Gear shaving cutters of 150 to 225 mm diameter, up to module 7, with a 63.5 mm bore and faces up to 40 mm, are held on this arbor for regrinding and turned over halfway, with a tooth spacing error of 5 µm allowed. The cutter's rear face stands 81 mm in front of the spindle's nose; a 10 x 8 x 18 mm key drives it, and an M30 nut 25.6 mm high clamps it through a washer 43 mm long, which is bored 63.55 mm wide and 26 mm deep from the cutter's side to pass over the arbor's seat. Behind the nose lies a Morse 5 socket, 44.399 mm at the mouth and 129.5 mm long, with an M20 drawbar that screws in by 35 mm, and an M50 x 1.5 nut, 14 mm wide, is run against the nose to free the taper; the worst grinding force is 300 N at 112.5 mm radius, the work is dry and dusty, and 20 arbors are needed a year.

Each cutter is located twice, so the seat has to run true and resist wear. The arbor is turned from 16MnCr5, case hardened, and ground between centres on both seat and taper. The model still lacks these centres: before it is made, the front end needs a 60° centre hole that opens to 10.6 mm, and the M20 hole a 60° countersink to 26 mm, which leaves the drawbar 30 mm of thread. The seat measures 63.49 mm, and its 0.01 mm of clearance lets the cutter sit at most 5 µm off centre.

The cutter rests on a flange of 116 mm diameter, 15 mm thick. This stays inside the root circle of the smallest module 7 cutter, 150 − 2 x 2.25 x 7 = 118.5 mm, and so clears the grinding wheel.

Bending is worst at the undercut before the taper: 300 N x 119.5 mm / 8,250 mm³ = 4.3 MPa. The M50 thread sits just in front of the nose, where its nut can press the arbor out. The rear end is tapped M20, 40 mm deep.

The 40 mm face is not fully met. The front end stops 183 mm from the nose, so the nut has full thread up to a 33 mm face, and at 40 mm it holds on 19 of its 25.6 mm. There the nut ends 81 + 40 + 43 + 25.6 = 189.6 mm from the nose, so the front end must be made 8 mm longer, to 191 mm; the model still has it at 183 mm.

The model, in CadQuery:

```python
"""Arbor."""

import math
import cadquery as cq

RUN_OUT, ROOT_R, SHOULDER_R = (0.3, 2.5, 15), 0.6, 0.8  # DIN 509 E 0.6 x 0.3: depth, width, ramp; corner radii of hardened shafts
KEY_W, KEY_DEPTH = 10, 5  # DIN 6885: width, depth in the shaft
MT5_D, MT5_TAPER, MT5_L = 44.399, 0.0526, 129.5  # DIN 228 Morse taper 5
CUTTER_BORE, CUTTER_FACE, CUTTER_AT, ARBOR_NUT_AT = 63.5, 22, -81, -146


def relief(d, pitch):
    """The diameter of a thread's relief groove, after DIN 76."""
    return round(d - 1.6 * pitch, 1)


def groove(d, at, deep, width, ramp, inward=1):
    """The profile of a relief groove from its shoulder: two floor corners and the top of the ramp."""
    floor = d / 2 - deep
    run = width - deep / math.tan(math.radians(ramp))
    return [(floor, at), (floor, at + inward * run), (d / 2, at + inward * width)]


def corners(points):
    """A filter for the vertices of a sketch that lie at the points."""
    return lambda v: any(math.dist((v.X, v.Y), p) < 1e-4 for p in points)


ARBOR_END = ARBOR_NUT_AT - 37
ARBOR_TAPPING = 40
ARBOR_FLANGE = (116, CUTTER_AT + 15)
FORCING_THREAD = (50, (-18, -4), 1.5)  # its nut, run against the spindle's nose, presses the arbor out of the taper

d, span, pitch = FORCING_THREAD
seat_r = (CUTTER_BORE - 0.01) / 2  # cutter bore 2 1/2 inch
seat_end = CUTTER_AT - 2 * CUTTER_FACE
flange_r, flange_end = ARBOR_FLANGE[0] / 2, ARBOR_FLANGE[1]

seat_groove = groove(2 * seat_r, CUTTER_AT, *RUN_OUT, inward=-1)
thread_groove = groove(d, span[0], (d - relief(d, pitch)) / 2, 2.7 * pitch, 30)
taper_groove = groove(MT5_D, span[1], *RUN_OUT)
roots = seat_groove[:2] + thread_groove[:2] + taper_groove[:2]
shoulders = [(15, seat_end), (d / 2 + 4, flange_end)]

profile = [
    (0, ARBOR_END),
    (14, ARBOR_END),
    (15, ARBOR_END + 1),
    shoulders[0],
    (seat_r - 1, seat_end),
    (seat_r, seat_end + 1),
    *reversed(seat_groove),
    (flange_r, CUTTER_AT),
    (flange_r, flange_end),
    shoulders[1],
    (d / 2 + 4, span[0]),
    *thread_groove,
    (d / 2, span[1] - 1),
    (d / 2 - 1, span[1]),
    *taper_groove,
    (MT5_D / 2, 0),
    ((MT5_D - MT5_TAPER * MT5_L) / 2, MT5_L),
    (0, MT5_L),
    (0, ARBOR_END),
]

section = (
    cq.Sketch()
    .polygon(profile)
    .vertices()
    .filter(corners(roots))
    .fillet(ROOT_R)
    .reset()
    .vertices()
    .filter(corners(shoulders))
    .fillet(SHOULDER_R)
    .reset()
)

# The pocket of a DIN 6885 key, with a radius round its floor
keyseat = (
    cq.Workplane("XZ", origin=(0, CUTTER_BORE / 2 - KEY_DEPTH, CUTTER_AT - CUTTER_FACE / 2))
    .slot2D(18, KEY_W, 90)
    .extrude(-2 * KEY_DEPTH)
    .faces("<Y")
    .edges()
    .fillet(ROOT_R)
)

# The thread M20 x 2.5 in the taper's end has its core drilled two pitches further
arbor = (
    cq.Workplane("XZ")
    .placeSketch(section)
    .revolve(360, (0, 0, 0), (0, 1, 0))
    .cut(keyseat)
    .faces(">Z")
    .workplane(origin=(0, 0, MT5_L))
    .cboreHole(20 - 2.5, 20, ARBOR_TAPPING, ARBOR_TAPPING + 2 * 2.5)
)

result = arbor
```
